- One sheet of a stack that forms one tooth of a nine-tooth motor stator. Nine stacks, wound singly, then close into a ring.
- Datum: motor axis; the first tooth points up (90°), the others follow every 40°.
- Ring: 56 mm outside, 24.8 mm bore, 25.5 mm long. The stacks must locate each other.
- Rotor: six poles, up to 4500 rpm, so 225 Hz; about 0.18 mWb through each tooth.
- Coil: 33 mm² on each side of the tooth, plus 0.25 mm insulating paper.
- End insulators: each has a peg 2.1 mm radially by 1.1 mm across, centred on the tooth at 25.8 mm radius.
- Four steel tubes, 5 mm across, lie along the ring at (±15.5, ±25.5) and cut into its rim.
- 13.8 million a year, 459 to a motor.

At nearly 14 million a year, one shape has to serve all nine teeth. It is stamped from 0.5 mm M400-50A in a progressive die, and 51 sheets make the stack.

The tooth is 5.2 mm wide: 0.18 mWb / (5.2 × 25.5 mm²) = 1.4 T, short of saturation. The slot runs from 13.4 to 23.6 mm radius, which gives the coil its room and leaves a yoke of 4.4 mm behind the tooth and 2.9 mm at the joints. The coil goes on before the ring is closed, so the opening between tips needn't pass wire and can be just 1.6 mm.

The tubes lie 8.7° or 11.3° from their nearest tooth, on either side. Each sheet therefore has a notch on both sides that spans both angles, and fits at any place in the ring.

A round tongue of 1.18 mm on one flank enters a 1.2 mm groove on the next. The groove's mouth is only 1.04 mm wide, so the stacks hook together and must be slid in along the motor axis, not pushed in from the side. The peg's slot is 2.2 × 1.2 mm, still over twice the sheet's thickness, so its punch survives.

The part in build123d (millimetres):

```python
"""Stator lamination. Origin on the motor axis; the tooth lies along +x and is turned to its place in the ring."""

import math
from functools import cache
from build123d import *

TIES = [(sx * 15.5, sy * 25.5) for sx in (1, -1) for sy in (1, -1)]
TUBE_D = 5  # steel tubes round the tie screws carry the clamp load and the earth
SHEET_T = 0.5
CORE_D, BORE_D = 56, 24.8
SLOTS, TOOTH_W, OPENING = 9, 5.2, 1.6
HALF_PITCH = 180 / SLOTS
TEETH = [90 + 2 * HALF_PITCH * k for k in range(SLOTS)]
TIP_BACK, SLOT_BOTTOM, SLOT_R = 13.4, 23.6, 0.3
KEY_R, KEY_D, KEY_OUT, KEY_PLAY = 26.5, 1.2, 0.3, 0.02  # tongue and groove between the segments
PEG_R = 25.8
PEG_L = 2.2
PEG_W = 1.2
WALL_W = 15.2
tan = lambda degrees: math.tan(math.radians(degrees))


def beside(x, gap):
    """How far from its axis a segment may reach at x, to leave this gap to the next."""
    return x * tan(HALF_PITCH) - gap / 2 / math.cos(math.radians(HALF_PITCH))


def off_tooth(at):
    """The angle from the nearest tooth to a place."""
    return (math.degrees(math.atan2(at[1], at[0])) - TEETH[0] + HALF_PITCH) % (2 * HALF_PITCH) - HALF_PITCH


def tooth_tip():
    """Half of a tooth's tip, from the bore to the tooth's flank."""
    mouth = BORE_D / 2 - 1
    return [(mouth, 0), (mouth, beside(mouth, OPENING)), (TIP_BACK, beside(TIP_BACK, OPENING)), (TIP_BACK, TOOTH_W / 2)]


@cache
def segment_outline():
    """Any segment has notches for any tie tube; a tongue on one side keys into the next segment's groove."""
    offsets = sorted(abs(off_tooth(at)) for at in TIES)
    key = Vector(KEY_R, KEY_OUT)
    with BuildSketch() as sketch:
        with BuildLine():
            Polyline(*tooth_tip(), (SLOT_BOTTOM, TOOTH_W / 2), (SLOT_BOTTOM, beside(SLOT_BOTTOM, 0)), (CORE_D, beside(CORE_D, 0)), (CORE_D, 0))
            mirror(about=Plane.XZ)
        make_face()
        Circle(CORE_D / 2, mode=Mode.INTERSECT)
        Circle(BORE_D / 2, mode=Mode.SUBTRACT)
        fillet(sketch.vertices().filter_by(lambda v: 0.1 < abs(v.Y) < WALL_W / 2 and v.X < SLOT_BOTTOM + 0.1), SLOT_R)
        for first, last in ((offsets[0], offsets[-1]), (-offsets[-1], -offsets[0])):
            SlotArc(Edge.make_circle(math.hypot(*TIES[0]), start_angle=first, end_angle=last), TUBE_D, mode=Mode.SUBTRACT)
        with Locations(key.rotate(Axis.Z, HALF_PITCH)):
            Circle((KEY_D - KEY_PLAY) / 2)
        with Locations(key.rotate(Axis.Z, -HALF_PITCH)):
            Circle(KEY_D / 2, mode=Mode.SUBTRACT)
    return sketch.sketch


def peg_outline(play=0):
    with BuildSketch() as sketch:
        with Locations((PEG_R, 0)):
            SlotOverall(PEG_L - play, PEG_W - play)
    return sketch.sketch


with BuildPart() as lamination:
    with BuildSketch():
        add(segment_outline())
        add(peg_outline(), mode=Mode.SUBTRACT)
    extrude(amount=SHEET_T)

result = lamination.part
```
